This part carries a spot welding gun on a robot's tool flange. Datum: flange axis and face, y sideways, z up, mm.

- Flange: ISO 9409-1-125-6-M10; recess 80 H7, 7 deep; M10 threads, 16 long, on 125 mm from 30°; a 10 mm pin at y = 62.5 that stands out of the face.
- Gun: two bars, each with a foot 116 wide and 54 high, at z = 76 and z = -56, lying flat on the part. Each is held by two M12 screws at y = ±14, 10 above its middle, that reach 23.5 into the part, and placed by two 8 mm pins at y = ±44.
- Hose stay: two M8 screws at (30, 14) and (70, 14), reaching 14 in.
- Loads: 165 kg in all; up to 2.5 kN m of bending when the wrist brakes.
- It counts toward the robot's payload.
- Spatter. 400 a year.

Every kilogram here comes off the payload, so the adapter is 6061-T6 plate, milled in two set-ups.

It is 25 mm thick. The bars' feet lie over some of the flange screws, so all six heads are sunk: 12 mm of plate, a 2 mm hardened washer, a 10 mm head and 1 mm to spare. The washers spread the load on the soft metal. The same thickness gives the M12 screws nearly two diameters of thread. Braking up or down loads them with 2.5 / 0.132 = 19 kN per bar, 9.5 kN each. Braking sideways is worse: each bar takes 1.25 kN m and tips on the edge of its foot, 72 and 44 mm from its two screws, so the further one takes 1.25 x 0.072 / (0.072² + 0.044²) = 12.6 kN. An M12 of class 12.9 bears that easily.

A spigot of 79.92 mm, 5 mm high, centres the plate, and a through hole takes the flange's pin. Four reamed holes, 10.5 mm deep, hold the pins that set the bars square and at their pitch.

The outline is 160 x 198 mm with 22 mm corners, and takes in both feet and the stay's screws.

The part in CadQuery (millimetres):

```python
"""Gun adapter.

x runs out along the flange's axis from the robot's wrist centre, so the flange's face lies at x = 225; y and z are the brief's.
"""

import math
import cadquery as cq

FLANGE_X = 225
SLIP = 0.08
TOOL_CIRCLE = 125
TOOL_PILOT = 80
TOOL_DOWEL = 10
ADAPTER, ADAPTER_FRONT = (-80, 80, -92, 106, 22), 250
BAR_ZS = (76, -56)

BAR_SCREWS = [(y, z + 10) for z in BAR_ZS for y in (-14, 14)]
GUN_STAY_SCREWS = [(30, 14), (70, 14)]
ADAPTER_DOWELS = [(y, z) for z in BAR_ZS for y in (-44, 44)]  # they set the bars square, and at the pitch of the side plates' holes


def blind_hole(d, depth, core, drilled):
    """A hole into the front face that ends in the drill's point."""
    r, tip = core / 2, drilled + core / 2 * math.tan(math.radians(20))
    return (
        cq.Workplane("XY", origin=(ADAPTER_FRONT, 0, 0))
        .polyline([(0, 0), (0, d / 2), (-depth, d / 2), (-depth, r), (-drilled, r), (-tip, 0)])
        .close()
        .revolve(360, (0, 0, 0), (1, 0, 0))
    )


y0, y1, z0, z1, corner = ADAPTER
plate = (
    cq.Workplane("YZ", origin=(FLANGE_X, 0, 0))
    .center((y0 + y1) / 2, (z0 + z1) / 2)
    .rect(y1 - y0, z1 - z0)
    .extrude(ADAPTER_FRONT - FLANGE_X)
    .edges("|X")
    .fillet(corner)
)
spigot = (
    cq.Workplane("YZ", origin=(FLANGE_X - 5, 0, 0))
    .circle((TOOL_PILOT - SLIP) / 2)
    .extrude(7)
    .faces("<X")
    .edges()
    .chamfer(0.5)
)

adapter = (
    plate.union(spigot)
    .faces(">X")
    .workplane(origin=(0, 0, 0))
    .pushPoints([(TOOL_CIRCLE / 2, 0)])
    .hole(TOOL_DOWEL)
    .polarArray(TOOL_CIRCLE / 2, 30, 360, 6)
    .cboreHole(11, 21, 13)
    .pushPoints(BAR_SCREWS)
    .hole(12)
)

for y, z in GUN_STAY_SCREWS:
    adapter = adapter.cut(blind_hole(8, 16, 6.75, 18.5).translate((0, y, z)))
for y, z in ADAPTER_DOWELS:
    adapter = adapter.cut(blind_hole(8, 10.5, 7.7, 11.1).translate((0, y, z)))

result = adapter
```
